Background: a pool-cleaning robot runs on an endless track at each side, over floor and walls.
- Two wheels, axles 307.5 mm apart. Each has two rows of 40 teeth at a pitch of 10.42 mm on a 66.4 mm pitch radius; the rows stand half a pitch apart and meet at the wheel's middle.
- The teeth are 42 mm wide over both rows. The rim between them has a radius of 61.2 mm, and the tooth tips 64.1 mm.
- The axles stand 76 mm above the floor.
- A fixed panel between the wheels reaches 59.5 mm above and below the axle line.
- Wheel torque 3.5 N m rated, 7 N m peak, both ways, at 25 rpm.
- There is no tensioner, and the track is fitted by hand from the side.
- Chlorinated water, sand, tiles and concrete.
- 80,000 a year.

With no tensioner, the track must make its own tension. I mould it in TPU as one endless loop, 0.5 % short, so it stretches onto the wheels; I expect about 24 N, to be tested.

The loop's length follows from the wheels: 2 × 307.5 ÷ 10.42 + 40 = 99 pitches. The 4.5 mm band bends about its middle, so I lay that on the pitch circle. At peak torque the pull is 7 ÷ 0.0664 = 105 N, over 42 × 4.5 mm only 0.6 MPa. But above 2 × 24 = 48 N, or 3.2 N m, the returning run goes slack, so it does already at the rated 3.5 N m. The test must therefore also show that the lugs don't jump at 7 N m, both ways. If they do, the loop must be moulded 1.1 % short instead of 0.5 %, for a tension of 105 ÷ 2 = 53 N.

Inside are two rows of 99 lugs, 2.7 mm high and staggered like the wheels' teeth. Each row's lugs stand beside the other row's gaps, so the wheel's teeth guide the track sideways and it needs no flanges. Outside, 50 tapered cleats reach to 76 mm and have bevelled ends. The mould parts along the middle of the track, where all faces draft away to both sides.

The model, in build123d:

```python
"""Track. Endless band with lugs inside and cleats outside; Z points outboard.
The origin lies midway between the axles, in the middle of the track's width; X runs from axle to axle."""

import math
from build123d import *

ADD = Mode.ADD
CUT = Mode.SUBTRACT
DRAFT = 0.6  # least draft, degrees
WHEELBASE, WHEEL_TEETH, CLEATS = 307.5, 40, 50
TRACK_TEETH = 99  # one short of two to a cleat, so that they have the wheels' pitch where the band bends
PITCH = 2 * WHEELBASE / (TRACK_TEETH - WHEEL_TEETH)
PITCH_R = WHEEL_TEETH * PITCH / 2 / math.pi
AXLE_Z = 76
TRACK_HALF = 21
TRACK_PHASE = -2.7  # along the track, from the +Y side of the wheel at -X to the first cleat
BAND = 4.5
LUG_HEIGHT = 2.7
TRACK_STRETCH = 1.005
MOULDED_PITCH, TRACK_SPAN, TRACK_R = (size / TRACK_STRETCH for size in (PITCH, WHEELBASE, PITCH_R))
CLEAT_PITCH = MOULDED_PITCH * TRACK_TEETH / CLEATS
BAND_FACE, BAND_BACK = TRACK_R - BAND / 2, TRACK_R + BAND / 2
CLEAT_FOOT, CLEAT_TIP, CLEAT_BEVEL = 5.5, 2.2, 2
LUG_GAP = 0.4  # from the middle of the track to each row of lugs


def slope(length, degrees=DRAFT):
    return abs(length) * math.tan(math.radians(degrees))


def prism(outline, plane, start, end, draft=0.0):
    """An outline on a plane, drawn out from start to end along the plane's normal; it narrows by the draft."""
    with BuildPart() as body:
        with BuildSketch(plane.offset(start)):
            Polygon(*outline, align=None)
        extrude(amount=abs(end - start), dir=plane.z_dir * math.copysign(1, end - start), taper=draft)
    return body.part


def put(shape, places, mode=ADD):
    """Adds or cuts a feature at each of the places."""
    with Locations(*places):
        add(shape, mode=mode)


def on_track(run):
    """A place on the track at the height of the axles, Y pointing outward; run starts at the +Y side of the wheel at -X."""
    lap = TRACK_SPAN + math.pi * TRACK_R
    half, run = divmod(run % (2 * lap), lap)
    return Rot(0, 0, 180 * half) * Pos(min(run, TRACK_SPAN) - TRACK_SPAN / 2, 0) * Rot(0, 0, -math.degrees(max(run - TRACK_SPAN, 0) / TRACK_R))


def lug_rows(start, end):
    """Two rows of lugs, half a pitch apart, so that the wheels' teeth keep the track from running off."""
    outline = [(-1.7, BAND_FACE - LUG_HEIGHT), (1.7, BAND_FACE - LUG_HEIGHT), (2.6, BAND_FACE + 1), (-2.6, BAND_FACE + 1)]
    rows = [(prism(outline, Plane.XY, way * start, way * end, DRAFT), shift) for way, shift in ((1, 0.5), (-1, 0))]
    return [on_track(TRACK_PHASE + (k + shift) * MOULDED_PITCH) * lug for lug, shift in rows for k in range(TRACK_TEETH)]


cleat_outline = [(-CLEAT_FOOT / 2, BAND_BACK - 1), (CLEAT_FOOT / 2, BAND_BACK - 1), (CLEAT_TIP / 2, AXLE_Z), (-CLEAT_TIP / 2, AXLE_Z)]
with BuildPart() as cleat:
    add(prism(cleat_outline, Plane.XY, 0, TRACK_HALF, DRAFT))
    add(prism([(BAND_BACK, TRACK_HALF), (AXLE_Z + 1, TRACK_HALF - CLEAT_BEVEL), (AXLE_Z + 1, TRACK_HALF + 1), (BAND_BACK, TRACK_HALF + 1)], Plane.YZ,
              -5, 5), mode=CUT)
with BuildPart() as track:
    with BuildSketch():
        SlotCenterToCenter(TRACK_SPAN, 2 * BAND_BACK)
    extrude(amount=TRACK_HALF, taper=DRAFT)
    with BuildSketch(Plane.XY.offset(TRACK_HALF)):
        SlotCenterToCenter(TRACK_SPAN, 2 * (BAND_FACE + slope(TRACK_HALF)))
    extrude(amount=-TRACK_HALF, taper=DRAFT, mode=CUT)
    put(cleat.part, [on_track(TRACK_PHASE + k * CLEAT_PITCH) for k in range(CLEATS)])
    mirror(about=Plane.XY)
    add(lug_rows(LUG_GAP, TRACK_HALF))

result = track.part
```
